- Tension rod that presses a crane drive's tyre against the rail through a column of disc springs. Depths count down from the pin on which it hangs.
- Top: a steel eye with a round seat, 15 mm across, floor at 13 mm.
- Guide: a sleeve of 15.5 mm bore, from 48.5 to 79 mm.
- Springs: on a loose tube of 14.25 mm bore, 45 mm long. Its foot is at 128.4 mm, on a self-locking M14 nut 17 mm high.
- The springs are 27 mm long at work and 36 when free. Fitters slacken them fully to enter the rail, with the nut still on full thread.
- As the tyre wears, sleeve, tube and nut move up by as much as 10 mm.
- Pull: 1,400 N.
- -15 to +40 °C, dust. 1,500 a year.

The pull is no problem for an M14 thread: 1,400 N / 115 mm² = 12 MPa. Guide, tube and nut travel set the sizes instead. I turn the rod from S355, which can be welded into the eye.

Down to 70 mm it is 14.9 mm in diameter and fits the sleeve with 0.6 mm of play. Below that it drops to 14 mm, to pass through the tube. On a fully worn tyre the tube's upper end comes up to about 73 mm with the rod's nut, still short of the step.

The thread begins at 117 mm. The nut's face starts at 128.4, so it can follow all 10 mm of wear.

The rod ends at 164 mm. With its full 17 mm engaged, the nut can go down 164 - 17 - 128.4 = 18.6 mm, twice the 9 mm that the springs need to go slack. Chamfers of 1.5 mm start the nut, and lead the top into the eye's seat.

CAD program (build123d, mm):

```python
"""Spring rod. z counts down the rod from the pin's axis."""

import math
from build123d import *

AXIS_HEIGHT = 127
EDGE = 0.5  # the usual chamfer
PIN_X = 119
PIN_Z = 45.5
PIN_PLAY = 0.1
TROLLEY_DROP = 2
EYE_D = 34
EYE_SEAT = 4
ROD_D = 15
ROD_THREAD = 14
ROD_EDGE = 1.5
ROD_PLAIN = 70


def polar(r, degrees):
    return r * math.cos(math.radians(degrees)), r * math.sin(math.radians(degrees))


ROD_Z = PIN_Z + polar(2 * PIN_X, -TROLLEY_DROP)[1]
ROD_L = round(AXIS_HEIGHT + ROD_Z)


def outline(*corners, on=Plane.XY, grown=0):
    """A sketch through corners (u, v) or (u, v, radius)."""
    points = [c[:2] for c in corners]
    clockwise = sum(a[0] * b[1] - a[1] * b[0] for a, b in zip(points, points[1:] + points[:1])) < 0
    with BuildSketch(on) as sketch:
        Polygon(*(points[::-1] if clockwise else points), align=None)
        for u, v, radius in (c for c in corners if len(c) == 3):
            fillet(sketch.vertices().sort_by_distance((u, v, 0))[0], radius)
        if grown:
            offset(amount=grown, kind=Kind.INTERSECTION)
    return sketch.sketch


def half_section(*corners):
    """The half section (r, z) of a round piece."""
    return outline(*corners, on=Plane.XZ)


def spans(start, *steps):
    """A shaft from z = start, by steps (diameter, end) or, for a cone, (diameter, end, diameter there), as the two corners (r, z) of each step."""
    return [((d / 2, z), ((cone or [d])[0] / 2, end)) for z, (d, end, *cone) in zip((start, *(step[1] for step in steps)), steps)]


def stepped(start, *steps, lead=EDGE):
    """The half section of a solid shaft, chamfered at both ends; a negative lead flares the ends of a bore."""
    (first, _), *corners, (last, end) = dict.fromkeys(corner for span in spans(start, *steps) for corner in span)
    return half_section((0, start), (first - lead, start), (first, start + abs(lead)), *corners, (last, end - abs(lead)), (last - lead, end), (0, end))


with BuildPart() as rod:
    revolve(stepped(EYE_D / 2 - EYE_SEAT, (ROD_D - PIN_PLAY, ROD_PLAIN), (ROD_THREAD, ROD_L), lead=ROD_EDGE), Axis.Z)

result = rod.part
```
